At each end of an air valve's spool, a piston turns pilot air into thrust and travels 7 mm either way from centre. Distances in mm run inward from the end cap's face, valve centred.

- **Cylinder:** 33 H9 bore, at least to 20.5; nearest vent edge at 19.5.
- **Spool:** end face at 13; pocket 17.5 diameter to 41, then 8.5 to 46.
- **Outward stop:** polyurethane ring, 19.5 x 26.3, its face at 0.5.
- **Cup seal:** 33 x 25 x 3.25; must never reach the vent.
- **Centring spring pack:** 15 diameter, standing on the piston at 39.4, which sets the centre. It shortens by up to 7. Its guide has a knurled pin, 5.1 x 4.5.

Pilot air reaches 10 bar. Air pushes inward; the pack resists outward travel with up to 146 N. It must pull out for seal changes. Dry air, greased for life, -25 to 70 °C. We need 16,000 a year.

The spring pack has to fit inside the spool, so the piston is a flange with a deep, hollow thimble. It is turned from 6061-T6 bar and anodised. Rim, seal groove, shoulder and thimble are cut in one chucking, which keeps them concentric.

- **Thimble:** 17.3 outside and 15.5 inside clears both pocket and spring. The 0.9 wall sees 1.0 x 15.5 / (2 x 0.9) = 8.6 MPa at 10 bar.
- **Seating:** the shoulder rests on the spool's end, and the thimble stops 0.3 short of the pocket's bottom. Air or spring holds it there, so it needs no fastening and pulls out.
- **Centre:** the floor lies 26.4 from the shoulder, within a 0.05 band, as it helps set the spool's centre.
- **Nose:** a blind 5.0 bore grips the guide's pin, so pilot air finds no joint to leak through.
- **Flange:** 5.5 thick, 32.2 across. Its 3.5 groove ends 1 before the shoulder, which keeps the cup 0.5 short of the vent at full stroke.

CAD program (OpenSCAD, mm):

```openscad
// Piston. z runs inward from the face that stops on the polyurethane ring,
// which lies 7.5 inward from the end cap's face when the valve is centred.

$fn = 96;

RECESS_H = 1.5;
BUFFER_T = 2;
EDGE = 0.4;  // chamfers of turned edges
BREAK = 0.2;
STROKE = 7;
PISTON_D = 32.2;
PISTON_H = 5.5;
THIMBLE_D = 17.3;
THIMBLE_L = 27.7;
THIMBLE_BORE = 15.5;
THIMBLE_FLOOR = 1.3;
NOSE_D = 8;
NOSE_L = 5;
NOSE_BORE = 5;
CUP_ID = 25;
CUP_GROOVE = 3.5;
CUP_Z = (PISTON_H - CUP_GROOVE) / 2;
PISTON_Z = BUFFER_T - RECESS_H + STROKE;
SPOOL_Z = PISTON_Z + PISTON_H;
PACK_L = SPOOL_Z + THIMBLE_L - THIMBLE_FLOOR;  // from the cap to the piston's floor
eps = 0.01;

module half() {
    difference() {
        union() {
            polygon([
                [0, 0],
                [PISTON_D / 2 - BREAK, 0],
                [PISTON_D / 2, BREAK],
                [PISTON_D / 2, PISTON_H - BREAK],
                [PISTON_D / 2 - BREAK, PISTON_H],
                [0, PISTON_H]
            ]);
            polygon([
                [0, 0],
                [THIMBLE_D / 2, 0],
                [THIMBLE_D / 2, PISTON_H + THIMBLE_L - EDGE],
                [THIMBLE_D / 2 - EDGE, PISTON_H + THIMBLE_L],
                [0, PISTON_H + THIMBLE_L]
            ]);
            square([NOSE_D / 2, PISTON_H + THIMBLE_L + NOSE_L]);
        }
        translate([CUP_ID / 2, CUP_Z])
            square([PISTON_D, CUP_GROOVE]);
    }
}

// blind, so that no pilot air gets past the centring pack
module half_bore() {
    depth = PACK_L - PISTON_Z;
    polygon([
        [-eps, -eps],
        [THIMBLE_BORE / 2 + EDGE + eps, -eps],
        [THIMBLE_BORE / 2, EDGE],
        [THIMBLE_BORE / 2, depth],
        [-eps, depth]
    ]);
    translate([-eps, 0])
        square([NOSE_BORE / 2 + eps, depth + NOSE_L]);
}

module piston() {
    rotate_extrude()
        difference() {
            half();
            half_bore();
        }
}

piston();
```
